Main body of a fanless 185 W floodlight, outdoors in rain up to 40 C; 3,000 a year. It holds LEDs in front and electronics behind, and sheds the LEDs' heat. Datum: middle of the tilt axis; x along it, y up, z with the light; mm.

- Stand: 16 wide rubber pads on x = ±112; M6 at z = 0 and -17.5; 100 N sideways.
- Glass: gasket 203 square, seated at z = 25.6; water must drain.
- Bezel (joint z = 28, M4) and cover (z = -35, M3): screws at (±100, ±100), (±107, 0), (0, ±107). Cover pegs: 3.4 diameter, 4 long, at (±101.6, 1.5). Cover seal: 190 square.
- LED plate: 177 square, on a 0.5 heat-conducting pad that lies on z = 5; M3 at (±18.5, ±18.5), (±55.5, ±55.5), (±73, ±18.5/±55.5), (±18.5/±55.5, ±84.5).
- Driver board, z = -10: M3 at (±80, 22), (±80, 80), (0, 22).
- Earth: M4 at (-45, 0).
- Wire grommet: centre, 14 hole, 1.5 web.

Heat has to cross from the LED seat to the outside air without a joint, so floor, walls and fins are one A380 die-casting. It is passivated and powder coated. The pad seats, LED seat, cover joint and grommet hole are milled, and the threads are cut.

The floor is 4.5 mm thick under the LED plate and parts the two rooms. Round the walls stand 56 fins, most at 12 mm pitch. These thin from 4.5 mm at the front to about 1.8 at the cover, because the tool draws off rearward with 1.4 degrees of draft.

The M6 threads are 12.5 mm deep. At the clamp bolts the drill stops 4.6 mm short of the bay, so they need no seal. Two 3.3 mm weep holes lead from the glass's rebate to the sides. Alone, they would let about 100 mm of water stand below them when the light is aimed level, and some at any aim short of straight up. So two more 3.3 mm holes, at (10, ±101.6), run from the bezel joint through to the fin gaps at z = 21. They reach 1 mm beyond the rebate's edge, and drain it at level and at every aim above. Below level they climb toward the rear: at 28 degrees down, the lowest aim, about 4 mm of water still stays along the lower edge. That misses the brief: before the parts are made, the bezel needs two 3.3 mm holes as well, at (10, ±101.6), from the glass's rebate out through its front face.

Posts carry the driver board and the earth screw. Two cast 5.5 mm holes in the floor take the screws that hold the casting down for milling.

CAD program (CadQuery, mm):

```python
"""Housing."""

from math import radians, sin, tan
import cadquery as cq

SEAM = 28
BAND = 21
REAR = -35
HALF, SIDE_DRAFT = 113.5, 2.7               # half the width at the seam
INNER = 85                                  # centre of all the head's rounded corners
WINDOW = 93.5
FIN, FIN_FIRST, FIN_PITCH, FINS, FIN_DRAFT = 4.5, 16, 12, 6, 1.4
END_FIN, END_FIN_LEAN = 5, 11               # the heavier fin before each corner fans out
TOP_RIB, SIDE_RIB, CORNER_RIB = (6, HALF, 13), (7, HALF, 0), (99.5, 109.3, 22)   # a rib's edge (x, y) and its flank's lean
WALL = 99.6                                 # foot of the fins at the band
BAY, ROOM_DRAFT = 92.5, 1.5                 # electronics bay
FLOOR, FLOOR_BACK, SEAT = 4, 0.5, 5         # z of the floor and of the LED board's seat on it
SEAT_HALF = 89
DATUMS, DATUM_D, RELIEF = [(-19, 0), (19, 0)], 5.5, (60, 15)   # holes that the casting is screwed down by to mill it, and room for those screws
WIRE_HOLE = 14
WIRE_WEB = 1.5
GROMMET_D = 18
GROMMET_SEAT = GROMMET_D + 2
POST, POST_END = 8, -10                     # posts for driver board and earth
STOCK = 0.5                                 # cast on the faces that are milled
LAND, LAND_END, PAD_SEAT, SEAT_WIDTH = 113.2, -28, 112, 17   # pivot lands
SIDE_PIN, END_PIN = (4.7, 15.5), (4.2, 12.5)   # diameter and depth of the holes cored in the lands from the side and from both ends
FRONT_CORE, END_CORE = 10, 101.6
WEEPS, WEEP = [(-END_CORE, 0), (END_CORE, 0)], 3.3   # drilled on into the side holes, they drain the glass's rebate
EDGE_WEEPS = [(10, -END_CORE), (10, END_CORE)]   # drilled through to the fin gaps, they drain whichever edge of the rebate is lower
DOWELS = [(-END_CORE, 1.5), (END_CORE, 1.5)]
SCREW_MID, SCREW_CORNER = 107, 100          # of bezel and cover
GLASS_HALF, GLASS_T, REBATE_TOP = 100, 4, 32.6
LIP_ROOM = 1.5
GASKET_WEB = 1.5
REBATE, GLASS_Z = GLASS_HALF + GASKET_WEB + 0.7, REBATE_TOP - LIP_ROOM - GLASS_T
PITCH, POINT = {3: 0.5, 4: 0.7, 6: 1, 12: 1.5}, tan(radians(20))   # threads; a drill point's height for its radius
POST_DEPTH, SCREW_DEPTH, PIVOT_DEPTH = 6, 8.5, 12.5   # tapped lengths
LED_PITCH = 37
STANDOFFS = [(i * k * LED_PITCH, j * k * LED_PITCH) for k in (0.5, 1.5) for i in (-1, 1) for j in (-1, 1)]
BOARD_SCREWS = [at for k in (-1.5, -0.5, 0.5, 1.5) for i in (-1, 1) for at in ((i * 73, k * LED_PITCH), (k * LED_PITCH, i * 84.5))]   # round the rim
LED_HOLES = STANDOFFS + BOARD_SCREWS
EARTH = (-45, 0)
DRIVER_Y = 51
DRIVER_HOLES = (160, 58)
PAD = 4
SLOT_R = 17.5


def corners(size, x=0, y=0):
    return [(x + i * size[0] / 2, y + j * size[1] / 2) for i in (-1, 1) for j in (-1, 1)]


SCREWS = corners((2 * SCREW_CORNER, 2 * SCREW_CORNER)) + [(SCREW_MID, 0), (0, SCREW_MID), (-SCREW_MID, 0), (0, -SCREW_MID)]
DRIVER_SCREWS = corners(DRIVER_HOLES) + [(0, DRIVER_HOLES[1] / 2)]   # one more among the plugs
BAY_POSTS = [(x, DRIVER_Y - y) for x, y in DRIVER_SCREWS]


def level(z):
    return cq.Workplane("XY", origin=(0, 0, z))


def places(points, z, down=False):
    return [cq.Location((x, y, z), (0, 180 * down, 0)) for x, y in points]


SIDE_CORES = [cq.Location((LAND, 0, z), (0, -90, 0)) for z in (-SLOT_R, -SLOT_R / 2, 0, FRONT_CORE)]


def rounded(width, height, radius, z):
    """A rectangle with rounded corners at this height."""
    return level(z).sketch().rect(width, height).vertices().fillet(radius).finalize()


def square(half, z):
    """A square whose corners are rounded about (INNER, INNER)."""
    return rounded(2 * half, 2 * half, half - INNER, z)


def rims(part, *heights):
    """The level edges at these heights."""
    return part.edges().filter(
        lambda e: any(abs(e.startPoint().z - z) + abs(e.endPoint().z - z) < 0.01 for z in heights)
    )


def drilled(d, depth):
    """Depth of the tap drill's full diameter."""
    return depth + 2 * PITCH[d]


def tap(d, depth, at):
    """Blind tapped holes, with the tap drill's run-out and point."""
    core, deep = (d - PITCH[d]) / 2, drilled(d, depth)
    hole = (
        cq.Workplane("XZ")
        .polyline([(0, 0), (0, -deep - POINT * core), (core, -deep), (core, -depth), (d / 2, -depth), (d / 2, 0)])
        .close()
        .revolve(360, (0, 0, 0), (0, 1, 0))
        .val()
    )
    return cq.Compound.makeCompound([hole.moved(place) for place in at])


def flank(rib, y):
    return rib[0] + (y - rib[1]) * tan(radians(rib[2])), y


def fin_gaps(rib):
    """The gaps between the fins of one side; they widen toward the rear."""
    length, out = BAND - REAR + STOCK, HALF + 8
    outline = [flank(rib, WALL), (INNER + 3, WALL), flank(CORNER_RIB, WALL - 1.3), flank(CORNER_RIB, out), flank(rib, out)]
    section = (
        cq.Sketch()
        .polygon(outline + outline[:1])
        .push([(FIN_FIRST + k * FIN_PITCH, WALL) for k in range(FINS)])
        .rect(FIN, out, mode="s")
        .reset()
        .push([(INNER, INNER)])
        .rect(END_FIN, out, angle=-END_FIN_LEAN, mode="s")
        .reset()
        .vertices()
        .fillet(1)
        .reset()
    )
    feet = [
        wire
        for face in section.faces().vals()
        for wire in face.outerWire().offset2D(length * sin(radians(FIN_DRAFT)))
    ]
    return (
        cq.Workplane("XY")
        .newObject(feet)
        .toPending()
        .extrude(length, taper=FIN_DRAFT)
        .faces(">Z")
        .edges()
        .fillet(0.6)
        .translate((0, 0, REAR - STOCK))
        .mirror("YZ", union=True)
    )


def cones(at, base, end, height):
    """Cones that stand on these places."""
    cone = cq.Solid.makeCone(base, end, height)
    return cq.Compound.makeCompound([cone.moved(place) for place in at])


def cores(at, d, depth):
    return cones(at, d / 2, d / 2 - 0.6, depth)


def housing_casting():
    casting = square(HALF, SEAM).extrude(REAR - STOCK - SEAM, taper=SIDE_DRAFT)
    casting = casting.union(level(SEAM).rect(2 * LAND, SEAT_WIDTH).extrude(LAND_END - SEAM, taper=0.7))

    top_gaps = fin_gaps(TOP_RIB)
    side_gaps = fin_gaps(SIDE_RIB).rotate((0, 0, 0), (0, 0, 1), 90)
    side_cores = cq.Workplane(obj=cores(SIDE_CORES, *SIDE_PIN))
    for turn in (0, 180):
        for tool in (top_gaps, side_gaps, side_cores):
            casting = casting.cut(tool.rotate((0, 0, 0), (0, 0, 1), turn))

    # lamp room
    casting = casting.cut(square(WINDOW, SEAM).extrude(FLOOR - SEAM, taper=ROOM_DRAFT))
    # electronics bay
    casting = casting.cut(square(BAY, REAR - STOCK).extrude(FLOOR_BACK - REAR + STOCK, taper=ROOM_DRAFT))

    rise = SEAT + STOCK - FLOOR
    casting = casting.union(square(SEAT_HALF, FLOOR).extrude(rise, taper=10))
    flare = rise * tan(radians(10))
    casting = casting.cut(
        rounded(RELIEF[0] + 2 * flare, RELIEF[1] + 2 * flare, 3 + flare, SEAT + STOCK).extrude(-rise, taper=10)
    )
    casting = casting.union(
        cones(places(BAY_POSTS + [EARTH], FLOOR_BACK, True), POST / 2 + 0.5, POST / 2, FLOOR_BACK - POST_END)
    )
    casting = rims(casting, FLOOR, FLOOR_BACK).fillet(1)

    casting = casting.cut(cones(places(DATUMS, FLOOR_BACK), DATUM_D / 2, DATUM_D / 2 + 0.3, FLOOR - FLOOR_BACK))
    web_top = FLOOR_BACK + WIRE_WEB + STOCK
    casting = casting.cut(
        cones(places([(0, 0)], FLOOR_BACK), WIRE_HOLE / 2 - STOCK, WIRE_HOLE / 2 - STOCK + 0.1, WIRE_WEB + STOCK)
    )
    casting = casting.cut(
        cones(places([(0, 0)], web_top), GROMMET_SEAT / 2 + 1, GROMMET_SEAT / 2 + 1.5, SEAT - FLOOR_BACK - WIRE_WEB)
    )
    casting = rims(casting, web_top).sort(lambda e: e.Length()).last().fillet(0.8)

    # leads for the tap drill
    casting = casting.cut(cones(places(SCREWS, SEAM, True), 1.45, 1.25, 4))

    # rebate that centres the glass in its gasket
    casting = casting.cut(square(REBATE, SEAM).extrude(GLASS_Z - LIP_ROOM - SEAM, taper=7))
    casting = (
        rims(casting, GLASS_Z - LIP_ROOM)
        .filter(lambda e: max(abs(e.startPoint().x), abs(e.startPoint().y)) > WINDOW + 2)
        .fillet(0.6)
    )
    return casting.cut(cores(places(WEEPS, SEAM, True) + places(DOWELS, REAR - STOCK), *END_PIN))


housing = housing_casting()
housing = housing.cut(level(REAR).rect(3 * HALF, 3 * HALF).extrude(-2 * STOCK))
housing = housing.cut(square(SEAT_HALF, SEAT).extrude(2 * STOCK))

# the grommet's hole and seat are milled, so that no flash cuts it
housing = (
    housing.copyWorkplane(level(FLOOR_BACK + WIRE_WEB + STOCK))
    .pushPoints([(0, 0)])
    .cboreHole(WIRE_HOLE, GROMMET_SEAT, STOCK, WIRE_WEB + STOCK)
)

# seats for the friction pads
for side in (-1, 1):
    housing = housing.cut(
        cq.Workplane("YZ", origin=(side * PAD_SEAT, 0, REAR / 2))
        .slot2D(SEAT_WIDTH - REAR, SEAT_WIDTH, 90)
        .extrude(side * PAD)
    )

pivots = [cq.Location((side * PAD_SEAT, 0, z), (0, side * 90, 0)) for side in (-1, 1) for z in (0, -SLOT_R)]
housing = (
    housing.cut(tap(6, PIVOT_DEPTH, pivots))
    .cut(tap(4, SCREW_DEPTH, places(SCREWS, SEAM)))
    .cut(tap(3, SCREW_DEPTH, places(SCREWS, REAR, True)))
    .cut(tap(4, POST_DEPTH, places([EARTH], POST_END, True)))
    .cut(tap(3, POST_DEPTH, places(BAY_POSTS, POST_END, True)))
)

# tapped M3
housing = housing.copyWorkplane(level(SEAT)).pushPoints(LED_HOLES).hole(3, SEAT - FLOOR_BACK)

housing = housing.cut(level(FRONT_CORE).pushPoints(WEEPS).circle(WEEP / 2).extrude(SEAM - FRONT_CORE))
housing = housing.cut(cones(places(WEEPS, FRONT_CORE, True), WEEP / 2, 0, POINT * WEEP / 2))
housing = housing.cut(level(BAND - 1).pushPoints(EDGE_WEEPS).circle(WEEP / 2).extrude(SEAM - BAND + 1))

result = housing
```
